The reset knob of a motorcycle speedometer passes through the side of its can. Rain and hose water must not follow it in.

- Can: steel, 0.8 mm thick, slightly conical. At the knob's height its outside radius is 48.6 mm, and it narrows by 0.059 mm per mm upward.
- Hole: 10 mm in diameter. Its axis is the knob's, level, and passes 14.3 mm to one side of the can's axis, so it meets the wall at a slant.
- Knob stem: nylon, 7.0 mm in diameter inside the can and widening to 7.5 mm where the 12.6 mm grip begins. That point is 55 mm from the can's middle plane, about 8.5 mm outside the wall.
- The stem turns and may sit a few tenths off centre. The seal must follow it and add little drag, since the fingers may need only 15 N.
- Sun, ozone and −10 to 60 °C.

It goes on from outside, without tools or glue. Yearly need: 20,000.

EPDM stands sun, ozone and water, and stretches enough to snap into a plain hole, so nothing else is needed to hold it.

A groove 10.2 mm in diameter fills the hole with slight pressure. Outside is a flange 14.6 mm across, inside a lip 12 mm across, both 1.2 mm thick. Both follow the can's cone and the slant of the hole. Flat ones would lift at one side and leak.

From the flange a neck runs out along the stem and narrows to 10 mm. Its bore is 8.2 mm, clear of the stem, and tapers near the end to a lip 1.5 mm long. The lip's bore is 7.0 mm on a stem of nearly 7.5 mm, a stretch of about 7%. One short contact keeps the drag low, and the free neck lets the lip follow a stem that is off centre. The end stops 0.3 mm short of the knob's grip.

It is compression moulded, and its inner lip is stripped from the mould.

CAD program (OpenSCAD, mm):

```openscad
// Boot. Its flange and lip follow the can's wall; only its outer end touches the knob's stem, so it follows it. The knob's axis is its x.

$fn = 96;
CAN_FN = 360;
eps = 0.01;

SHEET = 0.8;
TOP_Z = 87;
CAN_TOP_R = 47.4;
CAN_FOOT_R = 49.5;
JOINT_Z = 49.6;
JOINT_GAP = 1.6;
CAN_Z = JOINT_Z + JOINT_GAP / 2 + SHEET;
RUBBER_GRIP = 0.1;
KNOB_X = -32;
STEM_L = 23;
STEM_D = 7;
BOOT_HOLE = 10;
BOOT_NECK_D = 10;
BOOT_FOOT_D = 13.4;
BOOT_FLANGE_D = 14.6;
BOOT_T = 1.2;
BOOT_BORE = 8.2;
BOOT_LIP = [STEM_D, 1.5];
CROSS_WHEEL = [0.8, 8, 0.5];
UPRIGHT_WHEEL = [1, 14, 0.3];
DRIVE_WHEEL = [0.8, 20, 0.1];
// module, pitch diameter, length
SPINDLE_WORM = [0.8, 8, 6];
CROSS_WORM = [1, 6.6, 9];
UPRIGHT_WORM = [0.8, 6.44, 9];
AXLE_Z = 66.3;

// From a wheel's axis to its worm's.
function reach(wheel, worm) = wheel[0] * (wheel[1] / 2 + wheel[2]) + worm[1] / 2;

CROSS_Y = reach(CROSS_WHEEL, SPINDLE_WORM);
UPRIGHT_Y = CROSS_Y - reach(UPRIGHT_WHEEL, CROSS_WORM);
AXLE_Y = reach(DRIVE_WHEEL, UPRIGHT_WORM) - UPRIGHT_Y; // from the knob's axis to the can's

function xy(p) = [p[0], p[1]];
function unit(v) = v / norm(v);

// Points of the arc that rounds corner p between its neighbours a and b.
function arc(a, p, b, radius) =
    let (
        u = unit(a - p),
        v = unit(b - p),
        half = acos(norm(u + v) / 2),
        centre = p + unit(u + v) * radius / sin(half),
        middle = atan2(-u[1] - v[1], -u[0] - v[0]),
        sweep = -sign(cross(u, v)) * (90 - half),
        steps = ceil(2 * abs(sweep) * $fn / 360)
    )
    [for (i = [0:steps])
        let (t = middle + sweep * (2 * i / steps - 1))
        centre + radius * [cos(t), sin(t)]];

// Corner points [x, y] or [x, y, radius] as an outline.
function rounded(points) =
    let (n = len(points))
    [for (i = [0:n - 1])
        let (p = points[i])
        each len(p) == 3
            ? arc(xy(points[(i + n - 1) % n]), xy(p), xy(points[(i + 1) % n]), p[2])
            : [p]];

module turned(points) {
    rotate_extrude() polygon(rounded(points));
}

// All that lies within the can's wall, less so much all round.
module can_room(inset) {
    translate([0, AXLE_Y, CAN_Z - AXLE_Z])
        cylinder(h = TOP_Z - CAN_Z, r1 = CAN_FOOT_R - inset, r2 = CAN_TOP_R - inset, $fn = CAN_FN);
}

// From the z axis to the knob's.
module along() {
    rotate([0, -90, 0]) children();
}

module rod(radius, length) {
    along() cylinder(h = length, r = radius);
}

neck = STEM_L - KNOB_X - 0.3;
lip_d = BOOT_LIP[0];
lip = BOOT_LIP[1];

module outside() {
    along() turned([
        [0, 40],
        [BOOT_FOOT_D / 2, 40],
        [BOOT_FOOT_D / 2, 46, 3],
        [BOOT_NECK_D / 2, neck - 2.5, 3],
        [BOOT_NECK_D / 2, neck, 0.5],
        [0, neck]
    ]);
}

module bore() {
    along() turned([
        [0, 0],
        [BOOT_BORE / 2, 0],
        [BOOT_BORE / 2, neck - 2 * lip],
        [lip_d / 2, neck - lip],
        [lip_d / 2, neck + eps],
        [0, neck + eps]
    ]);
}

difference() {
    union() {
        difference() {
            union() {
                outside();
                intersection() {
                    rod(BOOT_FLANGE_D / 2, neck);
                    can_room(-BOOT_T);
                }
            }
            can_room(0);
        }
        intersection() {
            rod(BOOT_HOLE / 2 + 1, neck);
            can_room(SHEET);
        }
        rod(BOOT_HOLE / 2 + RUBBER_GRIP, neck - 4);
    }
    can_room(SHEET + BOOT_T);
    bore();
}
```
